Upper housing of a laboratory balance, 3,000 a year; x and y run from the pan axis, heights from the bench, all in mm. It meets the base at height 60, and in front of y −86 along a seam that falls forward at 15°, on 3 mm dowels at x ±100 and M4 screws at x ±66, y −62 and 120, and carries a tower at 87.5 (M3, x ±89.5, y 88 and 134), M3 posts at x ±95.8, y −76.8, 3 mm glass doors sliding at x ±95.8, pins of 4 at x ±51.5, a drained floor plate with its underside at 81.5, and a stop ring of 17 at 85 round a moving barrel of 9. It catches the pan carrier, underside at 91.7, after 1, and a 48 wide weight at 64 to 72 within 2 sideways; a 15° front slope shows a 118 x 32 display, a level of 12 and six keys at 18.3 pitch, and water and ethanol spill on it. A draft ring, its foot bored 86, stands centred on the floor plate at 82.5, and a 3 mm front pane stands at 81 on y −76.8; the display's board hangs on M3 screws 10 below the slope, and four 3 mm cables come down from the tower at y 119.

So many seats at different heights suit one die casting in A380, with walls near 3 mm and draft so that two die halves part without slides. Holes are drilled in a jig and plugged, then the casting is powder-coated against spills.

The deck lies at 81 mm, with four pads 0.5 mm high that leave a drain gap under the floor plate. A 17 mm collar lifts the stop ring clear of liquid; its bore, 11.6 mm at the narrowest, leaves 1.3 mm round the barrel. Four ribs with tops at 90.7 mm catch the carrier after 1 mm. Under the deck, four 6 mm posts stand 1.1 to 1.3 mm from the weight.

The door grooves are 3.8 mm wide at the floor for 3 mm glass. One dowel hole fits closely, at 3.04 mm; the other is 3.3 mm, to take up scatter in the dowels' distance. The window lies in a recess 1.5 mm deep. A lug at the rear takes a seal screw or a padlock.

The two post pockets have their floor at 72.5 mm. With only the door groove's ledge below, which ends at x ±92, the hollow under the deck would reach 73.1 to 75.5 mm inward of x ±91.8. Each pocket would then have a hole 3.6 x 11.4 mm that the post covers only in part, and spills from deck and door groove would run into the housing. So the ledge under each pocket, with its underside at 69.5 mm, reaches inward to x ±85 between y −83.6 and −66. That gives the pocket walls of at least 3 mm toward the hollow and a floor 3 mm thick, pierced only by the post screw's hole, on which the post stands.

The model, in build123d:

```python
"""Case."""

from functools import cache
from math import radians, tan
from build123d import *

WALL, DRAFT = 3, 2
HALF_WIDTH, REAR_Y, NOSE_REACH, NOSE_R, CORNER_R = 106, 154, 105, 560, 14
SEAM_Z = 60
DECK_Z = 81
SILL_Z = 84
PLINTH_Z = 87.5
KINK_Y = -86
RAMP_ANGLE = 15
BAND_H, CASE_H, SHOULDER_IN = 9, 16, 7.5
DECK_X = 85.5
GROOVE_Z = 72.5
LEDGE_Z = 69.5
GROOVE_W = 3.8
LUG_T, LUG_END_Y, SEAL_SCREW = 3, 167, (8, 160)
PILLARS = [(x, y) for x in (-66, 66) for y in (-62, 120)]
DOWEL_D, DOWEL_L, CASE_DOWELS = 3, 8, [(-100, 0), (100, 0)]
SEAM = Plane((0, KINK_Y, SEAM_Z), x_dir=(1, 0, 0), z_dir=(0, 0, 1))
RAMP, MITRE = SEAM.rotated((RAMP_ANGLE, 0, 0)), SEAM.rotated((90 + RAMP_ANGLE / 2, 0, 0))
PANEL = RAMP.offset(CASE_H)
WINDOW_V, WINDOW_SIZE, WINDOW_T = -40, (118, 32), 1.5
KEY_V = -79
KEY_PITCH = 18.3
KEYS = [((k - 2.5) * KEY_PITCH, KEY_V) for k in range(6)]
LEVEL = (82, -68)
VIAL_D = 12
VIAL_Z = 50
DISPLAY_DROP = 10
DISPLAY_SCREWS = [(-72, -27), (72, -27), (-27.5, -67.5), (27.5, -67.5)]
DOOR_X = 95.8
PANE_Y = -76.8
POST_OUT = 3.5
POST_IN = 7.3
SLOT_FLOOR = 4.3
TOWER_X = 93.3
TOWER_FRONT_Y = 75
TOWER_REAR_Y = 152
BAY_X = 80
BAY_Y = 97
TOWER_PORTS = [(x, y) for x in (-89.5, 89.5) for y in (88, 134)]
POSTS = [(-DOOR_X, PANE_Y), (DOOR_X, PANE_Y)]
DOOR_Y = PANE_Y + SLOT_FLOOR
LOOM_Y = 119
LOOM_SLOT = (104, 8)
PAN_Z = 98.5
PAN_H = 6
RING_PIN_X = 51.5
COLLAR_D = 17
COLLAR_Z = 85
STEM_HOLE_D = 11.6
PLATE_GAP, PLATE_PADS = 0.5, [(x, y) for x in (-72, 72) for y in (-60, 60)]  # spills drain and dry under the floor plate
OVERLOAD_TRAVEL = 1
LEDGE_T = 0.75
TRIM_STOCK = 0.05
DISC_Z = PAN_Z - PAN_H - TRIM_STOCK - LEDGE_T
RIBS, RIB_T, RIB_TOP, RIB_ROOT = 4, 3, (31, 36), (30.3, 44.6)
WEIGHT_D = 48
WEIGHT_STOPS, WEIGHT_STOP_D, WEIGHT_STOP_GAP, WEIGHT_STOP_Z = 4, 6, 1.3, 67
UP = (0, 0, 1)
DOWN = (0, 0, -1)
RIGHT = (1, 0, 0)
SIDES = (-1, 1)
PITCH = {3: 0.5, 4: 0.7, 8: 1.25}


def slope(angle):
    return tan(radians(angle))


def hole(at, along, d, depth, **more):
    return dict(at=tuple(at), along=tuple(along), d=d, depth=depth, **more)


def tapped(at, along, size, length):
    return hole(at, along, {3: 2.5, 4: 3.3, 8: 6.8}[size], length + 4 * PITCH[size], tap=size, tap_depth=length)


def reamed(at, along, d, depth):
    return hole(at, along, round(d - 0.2, 1), depth, ream=d)


def drilled(holes):
    """What drill, reamer and tap take away."""
    cuts = []
    for h in holes:
        r, wide = h["d"] / 2, h.get("tap", h.get("ream", h["d"])) / 2
        length = h.get("tap_depth", h["depth"])
        tip = [(r, length), (r, h["depth"])] if "tap" in h else []
        cuts.append(Plane(h["at"], z_dir=h["along"]) * turned([(0, 0), (wide, 0), (wide, length), *tip, (0, h["depth"] + 0.6 * r)]))
    return cuts


def turned(profile):
    with BuildPart() as piece:
        with BuildSketch(Plane.XZ):
            Polygon(*profile, align=None)
        revolve(axis=Axis.Z)
    return piece.part


def boss(x, y, tip_z, root_z, d, draft=DRAFT):
    """A drafted round boss or core pin, d across at its tip."""
    return Pos(x, y) * turned([(0, tip_z), (d / 2, tip_z), (d / 2 + abs(root_z - tip_z) * slope(draft), root_z), (0, root_z)])


def pad(x, y, tip_z, root_z, draft=DRAFT, radius=0, plane=Plane.XY):
    """A drafted block that spans x and y at its tip."""
    with BuildPart() as piece:
        for z in (tip_z, root_z):
            grow = abs(z - tip_z) * slope(draft)
            with BuildSketch(plane.offset(z)) as level:
                with Locations((sum(x) / 2, sum(y) / 2)):
                    Rectangle(abs(x[1] - x[0]) + 2 * grow, abs(y[1] - y[0]) + 2 * grow)
                if radius:
                    fillet(level.vertices(), radius + grow)
        loft(ruled=True)
    return piece.part


def plan(inset, wall=0, shift=0):
    """The housing's outline, measured from the kink in the seam."""
    nose, rear = inset + wall + shift - NOSE_REACH, REAR_Y - KINK_Y - inset / 2 - wall
    with BuildSketch() as outline:
        with Locations((0, nose + NOSE_R)):
            Circle(NOSE_R)
        with Locations((0, rear)):
            Rectangle(2 * (HALF_WIDTH - inset - wall), 400, align=(Align.CENTER, Align.MAX), mode=Mode.INTERSECT)
        fillet(outline.vertices(), CORNER_R - inset - wall)
    return outline.sketch


def hull(rings, wall=0, blend=0):
    """Rings (inset, rise) lofted over the seam: level behind the kink, sloping in front of it."""
    halves = []
    for plane, lean, keep in ((SEAM, 0, Keep.BOTTOM), (RAMP, slope(RAMP_ANGLE), Keep.TOP)):
        with BuildPart() as half:
            for inset, rise in rings:
                with BuildSketch(plane.offset(rise)):
                    add(plan(inset, wall, rise * lean))
            loft(ruled=True)
            if blend:
                heights = lambda edge: [plane.to_local_coords(edge @ t).Z for t in (0, 1)]
                fillet([e for e in half.edges() if min(heights(e)) > 1 and max(heights(e)) - min(heights(e)) < 0.01], blend)
            split(bisect_by=MITRE, keep=keep)
        halves.append(half.part)
    return halves[0] + halves[1]


def tower_plan(inset=0):
    """The tower's outline, with the concave wall toward the chamber."""
    right = [(BAY_X, TOWER_FRONT_Y), (91, TOWER_FRONT_Y), (91, 84), (TOWER_X, 84), (TOWER_X, TOWER_REAR_Y)]
    with BuildSketch() as outline:
        with BuildLine():
            Polyline(*right, *[(-x, y) for x, y in reversed(right)])
            ThreePointArc((-BAY_X, TOWER_FRONT_Y), (0, BAY_Y), right[0])
        make_face()
        if inset:
            offset(amount=-inset, kind=Kind.INTERSECTION)
    return outline.sketch


def dome(wall):
    """The case's outer form, or with wall its hollow: shoulder, riser, deck and plinth."""
    top = SEAM_Z + CASE_H
    with BuildPart() as piece:
        if wall:
            add(hull([(0, -1), (0.4, BAND_H - 1), (5.9, CASE_H - wall)], wall, 1.5))
        else:
            add(hull([(0, 0), (0.4, BAND_H), (SHOULDER_IN, CASE_H)], 0, 4))
        with BuildPart(mode=Mode.PRIVATE) as riser:
            with BuildSketch(Plane((0, -106, 69.5 - 1.2 * wall), x_dir=RIGHT, z_dir=(0, -slope(10), 1))):
                Rectangle(196 - wall, 28 - wall, align=(Align.CENTER, Align.MIN))
            with BuildSketch(Plane.XY.offset(SILL_Z - 1.2 * wall - (wall > 0))):
                with Locations((0, -85)):
                    Rectangle(170 - wall, 6.3 - wall, align=(Align.CENTER, Align.MIN))
            loft(ruled=True)
            fillet([e for e in riser.edges() if e.center().Z > 76 - 1.2 * wall and e.center().Y < -80 - wall], 4 - wall)
        add(riser.part)
        for z, x, y in ((top - 1 - wall, 94.5 - wall / 3, -84), (DECK_Z - wall, DECK_X - wall / 3, -82)):
            with BuildSketch(Plane.XY.offset(z)):
                with Locations((0, y)):
                    Rectangle(2 * x, 190 + x - DECK_X, align=(Align.CENTER, Align.MIN))
        loft(ruled=True)
        for z, grow in ((SEAM_Z + 2, 0.9), (PLINTH_Z - wall, 0)):
            with BuildSketch(Plane.XY.offset(z)):
                add(tower_plan(wall + 0.001 - grow))
        loft(ruled=True)
    return piece.part


def pan_rib():
    # Its top catches the carrier when the pan is pushed off centre, and its slope centres the draft ring
    with BuildPart() as rib:
        for z, (inner, outer), t in ((DECK_Z - 1, RIB_ROOT, RIB_T + 1), (DISC_Z - OVERLOAD_TRAVEL, RIB_TOP, RIB_T)):
            with BuildSketch(Plane.XY.offset(z)):
                with Locations((inner, 0)):
                    RectangleRounded(outer - inner, t, 1, align=(Align.MIN, Align.CENTER))
        loft(ruled=True)
    return rib.part


def level_spot():
    return PANEL.from_local_coords(LEVEL)


@cache
def case_skin():
    (w, h), spot = WINDOW_SIZE, level_spot()
    with BuildPart() as skin:
        add(dome(0))
        add(pad((-15, 15), (REAR_Y - 8, LUG_END_Y), SEAM_Z + LUG_T, SEAM_Z, 3, 4))
        add(boss(0, 0, COLLAR_Z, DECK_Z - 1, COLLAR_D, 3))
        add([boss(x, y, DECK_Z + PLATE_GAP, DECK_Z - 1, 8, 30) for x, y in PLATE_PADS])
        with PolarLocations(0, RIBS, 45):
            add(pan_rib())
        for s in SIDES:
            add(pad((s * DOOR_X - GROOVE_W / 2, s * DOOR_X + GROOVE_W / 2), (DOOR_Y, REAR_Y + 5), GROOVE_Z, DECK_Z, 3), mode=Mode.SUBTRACT)
            add(pad((s * (DOOR_X - POST_IN - 0.3), s * 110), (PANE_Y - POST_OUT - 0.3, PANE_Y + POST_IN + 0.3), GROOVE_Z, SILL_Z + 1, 3), mode=Mode.SUBTRACT)
        add(pad((-w / 2 - 3.2, w / 2 + 3.2), (WINDOW_V - h / 2 - 2.7, WINDOW_V + h / 2 + 2.7), -WINDOW_T, 1, 19, 1, PANEL), mode=Mode.SUBTRACT)
        add(pad((-w / 2, w / 2), (WINDOW_V - h / 2, WINDOW_V + h / 2), -WALL - 0.5, -1, 19, 1, PANEL), mode=Mode.SUBTRACT)
        add(boss(spot.X, spot.Y, VIAL_Z, spot.Z + 4, VIAL_D + 0.6), mode=Mode.SUBTRACT)  # room to set the vial true in its cement
        add(boss(0, 0, DECK_Z - WALL - 0.5, COLLAR_Z + 1, STEM_HOLE_D, 3), mode=Mode.SUBTRACT)
        add(Pos(Y=LOOM_Y) * pad(*[(-size / 2, size / 2) for size in LOOM_SLOT], PLINTH_Z - WALL - 0.5, PLINTH_Z + 1, 5, 3), mode=Mode.SUBTRACT)
    return skin.part


@cache
def case_room():
    spot = level_spot()
    with BuildPart() as room:
        add(dome(WALL))
        add([pad((s * 92, s * 110), (-83, REAR_Y + 5), LEDGE_Z, DECK_Z, 4) for s in SIDES], mode=Mode.SUBTRACT)
        add([pad((s * 85, s * 110), (-83.6, -66), LEDGE_Z, DECK_Z, 4) for s in SIDES], mode=Mode.SUBTRACT)  # closes the post pockets against spills
        add([boss(x, y, LEDGE_Z, PLINTH_Z, 6.6) for x, y in TOWER_PORTS], mode=Mode.SUBTRACT)
        add([boss(x, y, SEAM_Z, PLINTH_Z, 8, 1.5) for x, y in PILLARS], mode=Mode.SUBTRACT)
        add([boss(x, y, SEAM_Z, LEDGE_Z + 1, 7) for x, y in CASE_DOWELS], mode=Mode.SUBTRACT)
        add([boss(s * RING_PIN_X, 0, DECK_Z - 7, DECK_Z, 8) for s in SIDES], mode=Mode.SUBTRACT)
        with PolarLocations((WEIGHT_D + WEIGHT_STOP_D) / 2 + WEIGHT_STOP_GAP, WEIGHT_STOPS, 45):  # they keep the weight off the stem in a knock from the side
            add(boss(0, 0, WEIGHT_STOP_Z, DECK_Z, WEIGHT_STOP_D), mode=Mode.SUBTRACT)
        add([PANEL * boss(x, v, -DISPLAY_DROP, -1, 6, RAMP_ANGLE + DRAFT) for x, v in DISPLAY_SCREWS], mode=Mode.SUBTRACT)
        add(boss(spot.X, spot.Y, VIAL_Z - 2.5, spot.Z + 2, VIAL_D + 5), mode=Mode.SUBTRACT)
    return room.part


CASE_HOLES = [
    *[tapped((x, y, SEAM_Z), UP, 4, 11) for x, y in PILLARS],
    *[hole((x, y, PLINTH_Z), DOWN, 3.6, PLINTH_Z - LEDGE_Z + 1) for x, y in TOWER_PORTS],
    *[hole((x, y, GROOVE_Z), DOWN, 3.6, GROOVE_Z - LEDGE_Z + 1) for x, y in POSTS],
    *[tapped(PANEL.from_local_coords((x, v, -DISPLAY_DROP)), PANEL.z_dir, 3, 5.5) for x, v in DISPLAY_SCREWS],
    *[hole(PANEL.from_local_coords(key), -PANEL.z_dir, 8, WALL + 1) for key in KEYS],
    *[reamed((s * RING_PIN_X, 0, DECK_Z), DOWN, 4, 9) for s in SIDES],
    reamed((*CASE_DOWELS[0], SEAM_Z), UP, DOWEL_D + 0.04, DOWEL_L / 2 + 1.5),
    hole((*CASE_DOWELS[1], SEAM_Z), UP, DOWEL_D + 0.3, DOWEL_L / 2 + 1.5),  # wider, for the scatter of the dowels' distance
    tapped((*SEAL_SCREW, SEAM_Z + LUG_T), DOWN, 3, LUG_T + 1),
    hole((-5, SEAL_SCREW[1] + 0.5, SEAM_Z + LUG_T), DOWN, 6, LUG_T + 1),  # for a padlock
]

with BuildPart() as case:
    add(case_skin())
    add(case_room(), mode=Mode.SUBTRACT)
    add(drilled(CASE_HOLES), mode=Mode.SUBTRACT)

result = case.part
```
